A 30 W motor drives a slow turntable through this pinion, at up to 3,000 rpm in both directions and 0.14 N·m at its peak, in grease; 600 are needed a year. With the motor's mounting face as zero, its 8 mm shaft ends at 44 mm and has a flat 0.5 mm deep from 16 mm to the end, and the mating gear, module 1 with 72 teeth, lies at 35 to 43 mm with its axis 45 mm away. The pinion is fitted first and then goes with the motor through a 22 mm hole in the gear case.

The centre distance fixes the teeth: 2 × 45 − 72 = 18 at module 1. That is one more than the 17 below which a hob undercuts a 20° tooth, and the 20 mm tip passes the 22 mm hole with 1 mm all round.

The blank is turned from C45 bar and the teeth are hobbed, 10 mm wide, 1 mm past the gear at each end. A 15 mm hub runs on behind them. It lies just under the 15.5 mm root, so the hob clears it, and it gives an M4 set screw 3.5 mm of plain wall over the shaft's flat. With 0.14 / 0.009 = 16 N at the teeth, no key is needed.

Over the gear's 8 mm of face, 16 N presses the teeth together with about 175 MPa. Unhardened C45 in grease stands about 500, so the pinion is not hardened. The bore is reamed before hobbing and carries the blank on the arbor, so that the teeth run true.

The part in CadQuery (millimetres):

```python
"""Motor pinion. z runs along the shaft, away from the motor, whose mounting face is at z = 32."""

from math import acos, cos, degrees, pi, radians, sin, tan
import cadquery as cq

MODULE = 1
BACKLASH = 0.1
PINION_TEETH = 18
FIRST_Y = 67
FIRST_W = 8
PINION_HUB = (15, 50)
MOTOR_SHAFT = 8


def polar(r, angle, centre=(0, 0)):
    return centre[0] + r * cos(radians(angle)), centre[1] + r * sin(radians(angle))


def involute(workplane, module, teeth):
    """The outline of a 20 degree involute gear, with a tooth on +x."""
    pitch, pressure = module * teeth / 2, radians(20)
    base, tip, root = pitch * cos(pressure), pitch + module, pitch - 1.25 * module

    def half(r):
        roll = acos(min(base / r, 1))
        return degrees(pi / 2 / teeth - BACKLASH / 2 / pitch + tan(pressure) - pressure - tan(roll) + roll)

    step = 360 / teeth
    outline = workplane.moveTo(*polar(root, -half(base)))
    for middle in (k * step for k in range(teeth)):
        rise, fall = ([polar(r, middle + side * half(r)) for r in (base, pitch, tip)] for side in (-1, 1))
        gap = [polar(root, middle + a) for a in (half(base), step / 2, step - half(base))]
        outline = (
            outline.lineTo(*rise[0])
            .threePointArc(rise[1], rise[2])
            .threePointArc(polar(tip, middle), fall[2])
            .threePointArc(fall[1], fall[0])
            .lineTo(*gap[0])
            .threePointArc(gap[1], gap[2])
        )
    return outline.close()


def bore(start, end, d, edge=0.5):
    """Cutter for a through bore with a lead-in at each end."""
    r = d / 2
    return (
        cq.Workplane("XZ")
        .polyline([(0, start), (r + edge, start), (r, start + edge), (r, end - edge), (r + edge, end), (0, end)])
        .close()
        .revolve(360, (0, 0), (0, 1))
    )


PINION_Y = (FIRST_Y - 1, FIRST_Y + FIRST_W + 1)
SET_SCREW_Y = (PINION_HUB[1] + PINION_Y[0]) / 2

hub = (
    cq.Workplane("XY", origin=(0, 0, PINION_HUB[1]))
    .circle(PINION_HUB[0] / 2)
    .extrude(PINION_Y[0] - PINION_HUB[1])
    .faces("<Z")
    .edges()
    .chamfer(0.5)
)
gear = involute(cq.Workplane("XY", origin=(0, 0, PINION_Y[0])), MODULE, PINION_TEETH).extrude(PINION_Y[1] - PINION_Y[0])
set_screw = cq.Workplane("YZ", origin=(0, 0, SET_SCREW_Y)).circle(4 / 2).extrude(PINION_HUB[0])

result = hub.union(gear).cut(bore(PINION_HUB[1], PINION_Y[1], MOTOR_SHAFT)).cut(set_screw)
```
